- A short connector that leads acetylene, at up to 0.5 bar, between a brass body and a detachable pipe or hose.
- Body end: a socket 7 mm across and 5.5 mm deep in a flat face. This joint is permanent, gas-tight, and must not turn when the union is tightened.
- Union end: a tail with a 60° conical nose, 8.4 mm at its widest, pulled in by an M12 × 1.25 left-hand nut.
- Once tight, the nut reaches 7 mm back from the connector's end. It needs free space behind it.
- Heat from a cutting flame is nearby.
- Two per machine, so 6,000 a year.

Acetylene rules out copper-rich alloys. C360 brass has about 61% copper, takes silver braze and turns fast, so the nipple comes off the bar in one set-up.

The spigot is 6.9 mm across and 5 mm long. In the 7 mm socket it leaves 0.05 mm all round, a good gap for silver braze. Silver, like copper, can form an explosive acetylide, so the filler must be one approved for acetylene, with no more than 43% silver; the common 55% filler is ruled out. As little of it as possible may show inside the gas way. A 10.4 mm shoulder stands on the body's face and sets the height.

The nipple stands 18 mm proud. Its left-hand M12 × 1.25 thread takes the last 9 mm. The tightened nut covers 7 mm, so 11 mm stay free between nut and body. The neck is no thicker than the thread's core, and the nut can't bind on it.

A 4 mm bore opens into a 60° seat, 8.4 mm at the mouth, that matches the tail's nose. Metal seals on metal, and the union can be undone again and again.

CAD program (CadQuery, mm):

```python
"""Fuel nipple. Its thread is left-handed."""

from math import pi, tan
import cadquery as cq

UNION_D = 12
NIPPLE_L = 18
NIPPLE_SPIGOT = 5
NIPPLE_NECK = 10.4
TAIL_D = 7


def union_thread(end, d=UNION_D):
    return [(d / 2, end - 9), (d / 2, end - 0.9), (d / 2 - 0.9, end)]


def union_seat(end, bore, mouth=4.2):
    return [(bore / 2, end - (mouth - bore / 2) / tan(pi / 6)), (mouth, end)]


BRAZED = TAIL_D - 0.1
NIPPLE = [
    (BRAZED / 2 - 0.3, -NIPPLE_SPIGOT),
    (BRAZED / 2, 0.3 - NIPPLE_SPIGOT),
    (BRAZED / 2, 0),
    (NIPPLE_NECK / 2, 0),
    (NIPPLE_NECK / 2, NIPPLE_L - 9),
    *union_thread(NIPPLE_L),
]
NIPPLE_BORE = [(2, -NIPPLE_SPIGOT), *union_seat(NIPPLE_L, 4)]

nipple = (
    cq.Workplane("XZ")
    .polyline([*NIPPLE, *reversed(NIPPLE_BORE)])
    .close()
    .revolve(360, (0, 0, 0), (0, 1, 0))
)

result = nipple
```
